Two matched angular-contact bearings, 40 × 52 × 7 mm, carry the turning column of a clean-room robot and sit in one 52 mm bore with 20 mm between them. This part keeps their outer rings apart while a sleeve of 43.5 mm outside diameter does the same for the inner rings, and the two lengths must agree so that the preload ground into the bearings survives. Six M3 screws clamp the stack with about 1 kN each; 200 are needed a year.

Length matters more than anything else here, because any difference from the inner sleeve changes the preload. The ring is turned from 303 stainless with stock on its ends. Both ends are then ground together with the inner sleeve to one length, nominally 20 mm.

Its outside is 51.9 mm, so it slides into the bore and leaves the locating to the bearings. Its inside is 48.5 mm. That keeps it on the outer rings and 2.5 mm clear of the turning sleeve.

The section is π/4 × (51.9² − 48.5²) = 268 mm², so 6 kN of clamp force gives 22 MPa. Edges are broken by only 0.2 mm, which keeps most of the narrow end face in contact. Stainless needs no coating that could upset the ground length.

CAD program (CadQuery, mm):

```python
"""Rotation outer spacer."""

import cadquery as cq

CARRIAGE_H = 34
BEARINGS = {"688": (8, 16, 5), "698": (8, 19, 6), "6900": (10, 22, 6), "7900": (10, 22, 6), "71802": (15, 24, 5), "71804": (20, 32, 7), "71808": (40, 52, 7)}

TURN_SPACER = CARRIAGE_H - 2 * BEARINGS["71808"][2]
bearing = "71808"
length = TURN_SPACER

bore, outside, _ = BEARINGS[bearing]
wall = 1.25 if bore < 20 else 1.75
big, small = outside - 0.1, outside - 2 * wall

spacer = (
    cq.Workplane("XY")
    .circle(big / 2)
    .circle(small / 2)
    .extrude(length)
    .edges("%CIRCLE")
    .chamfer(0.2)
)

result = spacer
```
